A piston rod drives the end plate of an air slide in both directions. The joint between them must carry thrust only and let the rod lie up to 0.5 mm off centre. Datum: the rear face of the plate's web, on the rod's axis, measured forward.

1. The web is 7 mm thick, with a slot 12.5 mm wide, open at the top and round below. The slot's edges have 0.5 mm chamfers on both faces of the web. The plate is lifted over the joint from below.
2. In front of the web is a pocket 19 mm wide. The tool face at 13 must stay clear.
3. The rod ends in a shoulder at -3.5, with an M6 stud reaching 6.5. Its first 2 mm has no thread.
4. When retracted, the rod's joint dips into a 22 mm cylinder mouth.
5. Thrust is 220 N per rod; allow 825 N at the stops; lost motion at most 0.2 mm.
6. 6,000 pieces a year.

A spool does this with one turned piece: a flange on each side of the web and a waist in the slot. The plate is lifted onto it and no screw has to be reached afterwards.

The waist is 11 mm, so it can move 0.75 mm to either side. The 17 mm flanges have 1 mm of room in the pocket and pass into the cylinder's mouth. The space between them is 7.12 mm, which keeps the lost motion near 0.1 mm.

At the stops a flange bears on about 43 mm² of the web: 825 / 43 = 19 MPa. Each flange is 3.5 mm thick, so the front one ends 2.4 mm behind the tool face.

It is 303 stainless, which turns well and needs no plating. The M6 thread takes the whole stud. A 6 mm hexagon socket, broached 3 deep in the front end, lets it be tightened against the rod's shoulder.

The model, in CadQuery:

```python
"""Floating bushing. Origin on its own rear face, which lies at -3.5 from the brief's datum; z runs forward along the rod."""

import math

import cadquery as cq

LEAD = 0.3  # chamfer at mouths and ends
FIT = 0.05  # play of a slip fit, taken off the shaft or added to the hole
WEB_T = 7
ROD_M = 6
FLANGE_D, FLANGE_T, SPOOL_D, KEY_AF, KEY_DEEP = 17, 3.5, 11, 6, 3  # floating bushing
BUSHING_PLAY = 0.12  # along the rod, before the plate is coated
BUSHING_L = 2 * FLANGE_T + WEB_T + BUSHING_PLAY

bushing = (
    cq.Workplane("XY")
    .circle(FLANGE_D / 2)
    .extrude(FLANGE_T)
    .faces(">Z")
    .workplane()
    .circle(SPOOL_D / 2)
    .extrude(WEB_T + BUSHING_PLAY)
    .faces(">Z")
    .workplane()
    .circle(FLANGE_D / 2)
    .extrude(FLANGE_T)
    .edges(cq.selectors.RadiusNthSelector(-1))
    .chamfer(LEAD)
)
bushing = bushing.faces("<Z").workplane().cskHole(ROD_M, ROD_M + 2 * LEAD, 90)

key_socket = (
    cq.Workplane("XY", origin=(0, 0, BUSHING_L))
    .polygon(6, (KEY_AF + 2 * FIT) / math.cos(math.pi / 6))  # for a 6 mm hexagon key
    .extrude(-KEY_DEEP)
)

result = bushing.cut(key_socket)
```
